Rain and mud must stay out of a motor bay below a removable deck cover, to IP54, and this part seals the joint. From the centre of the bay, the deck opening measures 480 × 401 mm with 10 mm corner radii, and the flat cover over it 532 × 453 mm. Eighteen sealed rivet nuts stand on the deck round a 508 × 429 mm rectangle, six along each long side and five along each short one, counting corners twice. Their heads are 10 mm across and 5.5 mm high, and the cover is screwed down hard onto them. The cover comes off for service; 1,000 seals are made a year.

The nut heads set the closed gap at 5.5 mm, so the seal only has to be thicker than that and soft. An 8 mm closed-cell foam is squeezed by 2.5 mm, or 31%, however hard the screws are tightened. Closed cells keep it from soaking up water.

It is one continuous frame, 26 mm wide all round, so there are no corner joints to leak. Its outline follows the cover and its inside the opening. Eighteen 10.5 mm holes clear the nut heads by 0.25 mm all round and hold the foam in place while the cover is lowered. At each hole at least 8.75 mm of foam remains towards the bay and 6.75 mm towards the weather.

A steel-rule die cuts the outline, opening and holes in one stroke, and costs little for 1,000 a year.

The part in build123d (millimetres):

```python
"""Drive gasket."""

from build123d import *

CLEAR = {3: 3.2, 4: 4.5, 5: 5.5, 6: 6.6, 8: 9, 10: 11, 12: 13, 16: 16.5, 20: 20.5}  # holes for screws
OPENING_W = 480
OPENINGS = {"drive": (-545, -144), "battery": (-88, 500)}
COVER_LAP, COVER_SCREW_LAP, COVER_SCREW_PITCH = 26, 14, 105
GASKET_T = 8
GASKET_GAP = 5.5
DECK_NUT = (7, 10, GASKET_GAP, 13)


def plate(w, h, t, corner, *holes):
    """A rectangular plate standing on z = 0, with holes given as (diameter, places)."""
    with BuildPart() as piece:
        with BuildSketch():
            RectangleRounded(w, h, corner) if corner else Rectangle(w, h)
            for d, spots in holes:
                with Locations(*spots):
                    Circle(d / 2, mode=Mode.SUBTRACT)
        extrude(amount=t)
    return piece.part


def length_of(span):
    return span[1] - span[0]


def cover_screws(bay):
    """Evenly round an opening of the deck, from its middle."""
    w, l = OPENING_W + 2 * COVER_SCREW_LAP, length_of(OPENINGS[bay]) + 2 * COVER_SCREW_LAP
    across, along = round(w / COVER_SCREW_PITCH), round(l / COVER_SCREW_PITCH)
    return [(w * (i / across - 0.5), l * (k / along - 0.5)) for i in range(across + 1) for k in range(along + 1) if i in (0, across) or k in (0, along)]


def cover(bay, t, hole=CLEAR[5]):
    return plate(OPENING_W + 2 * COVER_LAP, length_of(OPENINGS[bay]) + 2 * COVER_LAP, t, 12, (hole, cover_screws(bay)))


bay = "drive"

with BuildPart() as ring:
    add(cover(bay, GASKET_T, DECK_NUT[1] + 0.5))
    with BuildSketch():
        RectangleRounded(OPENING_W, length_of(OPENINGS[bay]), 10)
    extrude(amount=GASKET_T, mode=Mode.SUBTRACT)

result = ring.part
```
